Grooved rollers guide the carriages of a cutting table on round rods. The upper rollers are fixed. Each lower one needs a spacer that holds it off its plate and also sets it against the rod, as rod positions scatter by half a millimetre either way.

Datum: the plate's face, and the axis of the hole in it.

- Plate: 10 mm thick, bored 10 mm to a depth of 5, then 7.7 mm right through.
- Roller: its inner ring starts 19.5 mm from the plate, with a bore of 6 and an outside of 12 mm. The seal around the ring lies 0.3 mm deeper and must not be touched. The roller's middle is 25 mm from the plate.
- An M6 bolt clamps roller, spacer and plate together.
- From 16 mm outward the track's edge lies 13.5 mm from the axis.

The worst roller load is 200 N across the axis. Setting is done with a common spanner. 3,000 a year, in damp dust.

Setting and spacing go into one piece: a hexagon with its bolt hole off centre. The hole lies 0.75 mm from the spigot's axis, so half a turn moves the roller by 1.5 mm, more than the 1 mm of scatter. The plate's 7.7 mm hole lets an M6 bolt swing round that circle.

A 9.95 mm spigot, 4 mm long, turns in the plate's bore. Next comes 17.5 mm of 14 mm hexagon for the spanner, whose corners stay clear of the track. A nose of 11 mm, 2 mm long, bears on the inner ring and stays off the deeper seal.

The load makes 200 × 25 = 5 N m at the plate. A bolt tension of 4 kN, 6 mm from the hexagon's near edge, keeps the spacer from tipping over up to some 25 N m, but the far corner lifts sooner. Round the 10 mm bore the hexagon bears on 91 mm², with a section modulus of 225 mm³ across its corners. With the bolt 0.75 mm off centre, the joint stays shut up to 4 × (225 / 91 - 0.75) = 6.9 N m. That is enough for the 5 N m, as long as the bolt keeps at least 2.9 kN.

Hexagon bar of free-cutting steel needs turning only at its two ends. The 6.1 mm hole is drilled off centre in a jig, and the piece is zinc plated.

The model, in CadQuery:

```python
"""Roller eccentric. Turned by its hexagon, it sets a lower roller against the rod."""

import math

import cadquery as cq

BAR_W = 40
ROD_Y = -11
ROLLER_W = 11
PLATE_GAP = 16
ROLLER_SPACER_L = BAR_W / 2 + PLATE_GAP + ROD_Y - ROLLER_W / 2
ECCENTRIC_D, ECCENTRIC_OFF, ECCENTRIC_FLATS, ECCENTRIC_SPIGOT = 10, 0.75, 14, 4
AXLE_HOLE = 6.1
SPACER_NOSE = 2

spacer = (
    cq.Workplane("XY")
    .polygon(6, ECCENTRIC_FLATS / math.cos(math.pi / 6))
    .extrude(ROLLER_SPACER_L - SPACER_NOSE)
    .faces(">Z")
    .workplane()
    .circle((ECCENTRIC_D + 1) / 2)
    .extrude(SPACER_NOSE)
    .faces("<Z")
    .workplane()
    .circle((ECCENTRIC_D - 0.05) / 2)
    .extrude(ECCENTRIC_SPIGOT)
    .faces(">Z")
    .workplane(origin=(ECCENTRIC_OFF, 0, 0))
    .hole(AXLE_HOLE)
)

result = spacer
```
